We need the rear end of a stepper motor: it holds the rear bearing, takes the clamping screws and lets the leads out. Measure from the stator's rear face on the axis, z rearwards, y toward the leads. The stator is 56 mm square, with its corners cut away beyond x and y = 19.7 mm for the mounting bolts and their key; stay within that outline.

The stator's bore is 32 mm and centres this part; the bearing's seat must run true within 0.02 mm to the surface that enters the bore. The air gap round the rotor is 0.07 mm. The rotor ends at z = -2.5. The bearing, 22 x 7 mm, starts at z = -0.5 and slides. Behind it come a spring washer, 1.2 mm high at 30 N, and a 0.5 mm shim, both 21.6 mm across. An anvil just under 5 mm must reach the shaft's end from behind; a 30 mm label later covers that opening.

Coil ends fill an octagon 49.5 mm across flats and 34.6 mm inside, with pins to z = 8.4. A 0.5 mm moulding stub stands on the +x flat. The lead outlet is 23.1 mm wide and reaches z = 9.1, with 1.2 mm V-ribs at y = 26.1. Four M3 screws, 47 x 31 mm apart, end at z = 7.15.

The bearing carries 50 N. Yearly need: 100,000.

Adding up the stack behind the bearing gives the seat's depth: 6.5 + 1.2 + 0.5 = 8.2 mm from the stator face. The whole floor is turned flat there, because the shim bears on it. The seat is 22.01 mm, so the ring slides and the spring can work.

A spigot of 31.98 mm enters the bore by 1.3 mm and stays 1.2 mm off the rotor. It is turned in the same chucking as the seat and the stator face. Its play in the bore, 0.02 mm, and the ring's in the seat, 0.01 mm, can set the bearing another 0.015 mm off centre at nominal sizes; the 0.02 mm allowed is run-out, so 0.01 mm off centre, and that makes 0.025 mm in all, just over a third of the air gap.

I die-cast the body in A380, since the coil room, the notch and the V-grooves then cost no machining. The room is 9.3 mm deep, which clears the pins by 0.9 mm and leaves a 1.5 mm rear wall. The notch is 23.4 mm wide, 0.15 mm clear a side, and a niche takes the stub.

The bell stands 10.8 mm behind the stator. The M3 threads run right through, so about 7 mm of screw engages. The label lies in a recess 0.5 mm deep, over the 5 mm anvil hole.

CAD program (build123d, mm):

```python
"""Rear bell."""

import functools
import math
from build123d import *

SIDE = 56
FRONT_L, STACK_L, REAR_L = 10, 33, 10.8
STACK_END = FRONT_L + STACK_L
SCALLOP_AT, SCALLOP_R = 19.7, 4  # room for the mounting bolts and their key
LOBE_CHAMFER, LOBE_R = 2.4, 1
TIE_X, TIE_Y = 47, 31
TIE_D = 3
TIE_CLEAR_D = 3.4
POLES = 8
POLE_STEP = 360 / POLES
BORE_D = 32
CORE_L = 13.2
MAGNET_T = 2
GLUE_LINE = 0.05
COLLAR_L = MAGNET_T + 2 * GLUE_LINE
ROTOR_L = 2 * CORE_L + COLLAR_L
ROTOR_AT = FRONT_L + 2  # 0.7 clear of the front hub and 1.2 of the rear one
BEARING_OD = 22
BEARING_W = 7
WAVE_H = 1.2
SHIM_HOLE_D = 5
SHIM_T = 0.5
REAR_TAPER_L = 2
REAR_BEARING_AT = ROTOR_AT + ROTOR_L + REAR_TAPER_L
SHIM_AT = REAR_BEARING_AT + BEARING_W + WAVE_H
SHIM_SEAT = SHIM_AT + SHIM_T - STACK_END  # depth in the rear bell
OUTER_DRAFT, INNER_DRAFT, FINE_DRAFT = 1, 2, 10  # the last is for low walls
STOCK = 0.4  # on the faces that are turned
POCKET_AT, POCKET_R, ROOT_R = 25, 1.5, 1  # octagonal room for the coil ends
STUB_ROOM_W, STUB_ROOM_DEPTH, STUB_ROOM_H = 8, 0.7, 1.8  # niche in its wall for the stub of an insulator's gate
REAR_FLOOR = 1.5
SPIGOT_D, SPIGOT_L, SPIGOT_RUN_OUT = BORE_D - 0.02, 1.3, 0.3  # centres the bell in the honed bore
SEAT_D, LEAD_IN = BEARING_OD + 0.01, 0.3  # H6: the outer ring slides
REAR_HOLE_D = SHIM_HOLE_D  # an anvil backs the shaft through it while a pulley is pressed on
LABEL_RECESS_D = 31
LABEL_RECESS_DEPTH = 0.5
LIP_D = 34.8
BOARD_IN = 20
OUTLET_W = 23.4
VEE_AT, VEE_DEPTH = 26.1, 1.2  # V-ribs hold the outlet in the bell's notch


def tan(degrees):
    return math.tan(math.radians(degrees))


def polar(radius, degrees):
    return radius * math.cos(math.radians(degrees)), radius * math.sin(math.radians(degrees))


def both_sides(points):
    """An outline that is symmetric about the y axis, from its right half."""
    return [*points, *((-x, y) for x, y in reversed(points))]


def octagon(flat_at):
    return [polar(flat_at / math.cos(math.pi / POLES), (k + 0.5) * POLE_STEP) for k in range(POLES)]


def body_outline():
    """The scalloped square that the stack and both bells share."""
    with BuildSketch() as outline:
        Rectangle(SIDE, SIDE)
        with GridLocations(SIDE, SIDE, 2, 2):
            RectangleRounded(SIDE - 2 * SCALLOP_AT, SIDE - 2 * SCALLOP_AT, SCALLOP_R, mode=Mode.SUBTRACT)
        chamfer([v for v in outline.vertices() if max(abs(v.X), abs(v.Y)) > SIDE / 2 - 0.01], LOBE_CHAMFER)
        fillet([v for v in outline.vertices() if max(abs(v.X), abs(v.Y)) > SIDE / 2 - LOBE_CHAMFER - 0.01], LOBE_R)
    return outline.sketch


def drafted_body(start, length):
    """The scalloped body of a bell, narrowing toward the rear."""
    with BuildPart() as body:
        with BuildSketch(Plane.XY.offset(start)):
            add(body_outline())
        extrude(amount=length)
        draft(body.faces().sort_by(Axis.Z)[1:-1], Plane.XY.offset(start), OUTER_DRAFT)
    return body.part


def notch_side(half_width):
    """One side of the notch for the lead outlet, with its V, from the inside outward."""
    return [(half_width, VEE_AT - VEE_DEPTH), (half_width + VEE_DEPTH, VEE_AT), (half_width, VEE_AT + VEE_DEPTH)]


def turned(points):
    """A half section (radius, z) to revolve about z."""
    with BuildSketch(Plane.XZ) as section:
        Polygon(*points, align=None)
    return section.sketch


def hub_section(floor, end):
    """A bell's hub as cast, from the pocket's floor to its free end, with a fillet at the root."""
    way = math.copysign(1, end - floor)
    top = SPIGOT_D / 2 + STOCK
    root = top + abs(end - floor) * tan(OUTER_DRAFT + 0.5)
    with BuildSketch(Plane.XZ) as section:
        Polygon((0, floor - way), (root + 2 * ROOT_R, floor - way), (root + 2 * ROOT_R, floor), (root, floor), (top, end), (0, end), align=None)
        fillet(section.vertices().sort_by_distance((root, floor, 0))[0], ROOT_R)
    return section.sketch


def rear_seat_core_section():
    """The rear bearing pocket as cast: its whole floor is turned, to back the shim."""
    mouth, floor, wide = -SPIGOT_L - STOCK, SHIM_SEAT - STOCK, SEAT_D / 2 - STOCK + 0.1
    corner = (wide - (floor - mouth) * tan(INNER_DRAFT), floor)
    with BuildSketch(Plane.XZ) as section:
        Polygon((0, mouth), (wide, mouth), corner, (0, floor), align=None)
        fillet(section.vertices().sort_by_distance(corner)[0], ROOT_R)
    return section.sketch


def hub_cuts(face, way, shoulder):
    """What the lathe takes off a hub: spigot, end face and bearing seat, each with its lead-in."""
    end, run_out, spigot, seat = face + way * SPIGOT_L, face - way * SPIGOT_RUN_OUT, SPIGOT_D / 2, SEAT_D / 2
    return turned([(0, shoulder), (seat, shoulder), (seat, end - way * LEAD_IN), (seat + LEAD_IN, end), (spigot - LEAD_IN, end), (spigot, end - way * LEAD_IN),
                   (spigot, run_out), (spigot + 1, run_out), (spigot + 1, end + way), (0, end + way)])


def stub_room():
    """The niche that keeps a bell off the insulator's gate, on +x; z = 0 is the stack face and +z points into the bell."""
    with BuildPart() as room:
        with BuildSketch(Plane.XY.offset(-STOCK)):
            with Locations((POCKET_AT + STUB_ROOM_DEPTH, 0)):
                RectangleRounded(STUB_ROOM_W / 2, STUB_ROOM_W, ROOT_R, align=(Align.MAX, Align.CENTER))
        extrude(amount=STUB_ROOM_H + STOCK, taper=FINE_DRAFT)
        fillet(room.faces().sort_by(Axis.Z)[-1].edges(), ROOT_R / 2)
    return room.part


def rear_pocket():
    """Room for the coil ends and the board, with the notch for the lead outlet."""
    with BuildPart() as room:
        with BuildSketch(Plane.XY.offset(-STOCK)) as outline:
            Polygon(*octagon(POCKET_AT), align=None)
            fillet(outline.vertices(), POCKET_R)
        extrude(amount=REAR_L - REAR_FLOOR + STOCK, taper=INNER_DRAFT)
        fillet(room.faces().sort_by(Axis.Z)[-1].edges(), ROOT_R)
        with BuildSketch(Plane.XY.offset(-STOCK)):
            Polygon(*both_sides([(OUTLET_W / 2, BOARD_IN), *notch_side(OUTLET_W / 2), (OUTLET_W / 2, SIDE / 2 + 2)]), align=None)
        extrude(amount=REAR_L - REAR_FLOOR + STOCK, taper=INNER_DRAFT)
        add(stub_room())
    return room.part


@functools.cache
def rear_bell_casting():
    """Parted at the stack face, where its origin lies."""
    with BuildPart() as casting:
        add(drafted_body(-STOCK, REAR_L + STOCK))
        fillet(casting.faces().sort_by(Axis.Z)[-1].edges(), 0.5)
        add(rear_pocket(), mode=Mode.SUBTRACT)
        revolve(hub_section(REAR_L - REAR_FLOOR, -SPIGOT_L - STOCK), Axis.Z)
        revolve(rear_seat_core_section(), Axis.Z, mode=Mode.SUBTRACT)
        recess = REAR_L - LABEL_RECESS_DEPTH
        revolve(turned([(0, SHIM_SEAT - STOCK), (REAR_HOLE_D / 2 + 0.3, SHIM_SEAT - STOCK), (REAR_HOLE_D / 2, recess), (LABEL_RECESS_D / 2, recess),
                        (LABEL_RECESS_D / 2 + LABEL_RECESS_DEPTH, REAR_L), (0, REAR_L)]), Axis.Z, mode=Mode.SUBTRACT)
    return casting.part


with BuildPart() as bell:
    add(rear_bell_casting())
    revolve(turned([(LIP_D / 2, 0), (SIDE, 0), (SIDE, -1), (LIP_D / 2, -1)]), Axis.Z, mode=Mode.SUBTRACT)
    revolve(hub_cuts(0, -1, SHIM_SEAT), Axis.Z, mode=Mode.SUBTRACT)
    with Locations(Plane.XY.rotated((180, 0, 0))):
        with GridLocations(TIE_X, TIE_Y, 2, 2):
            CounterSinkHole(TIE_D / 2, TIE_CLEAR_D / 2, REAR_L + 1, 90)  # M3

result = bell.part
```
